We need the seal between a controller's plastic flange and a painted steel door. The front is hosed down (IP55) for years.

The seal lies in a groove 3.8 mm wide and 2.5 mm deep, whose land meets the door. The groove's centreline runs 3.9 mm inside the flange's outline. From the outline's centre, at x -1.5 from the tray's centre, that outline has long sides at x ±83 up to y ±60. They narrow to x ±78 at y ±82, with 60 mm blends. The ends are arcs from (±78, ±101.5) through y ±104.5, with 11 mm corners.

Only four clips, all at the two ends, pull the flange on, so the seal must push back softly. It must also stay in the groove while the module is handled. Yearly need: 20,000.

Clips at the ends only mean that a stiff seal would bow the flange between them. I use soft EPDM, about 30 Shore A, which stands years of wetting, and give it two lips instead of a solid body. Each lip is 0.85 mm thick and they splay apart, so they fold against the door.

The section is 3.5 mm high in a 2.5 mm groove. When the land meets the door, the squeeze is 1.0/3.5 = 29%. At their tips the lips span 2.85 mm, which leaves about 0.5 mm a side in the groove for folding.

The foot has a bead on each side, 4.2 mm across in the 3.8 mm groove, and this grip holds the loop without glue.

It is compression moulded as a closed loop, so there is no joint to leak. The mould parts at half the foot's height, which keeps flash off the lips.

The part in CadQuery (millimetres):

```python
"""Gasket."""

import cadquery as cq

LENGTH = 209
WIDTH = 166
FLANGE_X = -1.5
EAR_X, EAR_Y, EAR_R = 78, 101.5, 11
WAIST_Y, BOW_Y, BLEND_R = 82, 60, 60
GROOVE_INSET = 3.9
GROOVE_W = 3.8
GASKET_BASE, GASKET_H, GASKET_GRIP = 0.9, 3.5, 0.2  # a bead on each side of the foot grips the groove
LIP_T, LIP_GAP, LIP_SPREAD = 0.85, 0.5, 2  # splayed lips of 30 Shore A fold against the door and bow the case little


def flange_outline(inset):
    outline = (
        cq.Workplane("XY", origin=(FLANGE_X, 0, 0))
        .moveTo(-EAR_X, -EAR_Y)
        .threePointArc((0, -LENGTH / 2), (EAR_X, -EAR_Y))
        .lineTo(EAR_X, -WAIST_Y)
        .lineTo(WIDTH / 2, -BOW_Y)
        .lineTo(WIDTH / 2, BOW_Y)
        .lineTo(EAR_X, WAIST_Y)
        .lineTo(EAR_X, EAR_Y)
        .threePointArc((0, LENGTH / 2), (-EAR_X, EAR_Y))
        .lineTo(-EAR_X, WAIST_Y)
        .lineTo(-WIDTH / 2, BOW_Y)
        .lineTo(-WIDTH / 2, -BOW_Y)
        .lineTo(-EAR_X, -WAIST_Y)
        .close()
        .val()
    )
    outline = outline.fillet2D(BLEND_R, [v for v in outline.Vertices() if abs(v.Y) < EAR_Y - 1])
    outline = outline.fillet2D(EAR_R, [v for v in outline.Vertices() if abs(v.Y) > EAR_Y - 1])
    return outline.offset2D(-inset)[0]


foot, bead, crotch = GROOVE_W / 2 - GASKET_GRIP, GROOVE_W / 2 + GASKET_GRIP, LIP_GAP / 2
half = [(foot, 0), (bead, GASKET_BASE / 2), (bead, GASKET_BASE), (crotch + LIP_T, GASKET_BASE),
        ((LIP_SPREAD + LIP_T) / 2, GASKET_H), ((LIP_SPREAD - LIP_T) / 2, GASKET_H), (crotch, GASKET_BASE)]
path = flange_outline(GROOVE_INSET)
start, tangent = path.startPoint(), path.tangentAt(0)
gasket = (
    cq.Workplane(cq.Plane(origin=start, xDir=cq.Vector(0, 0, 1).cross(tangent), normal=tangent))
    .polyline(half + [(-x, z) for x, z in reversed(half)])
    .close()
    .sweep(path, transition="transformed")
)

result = gasket
```
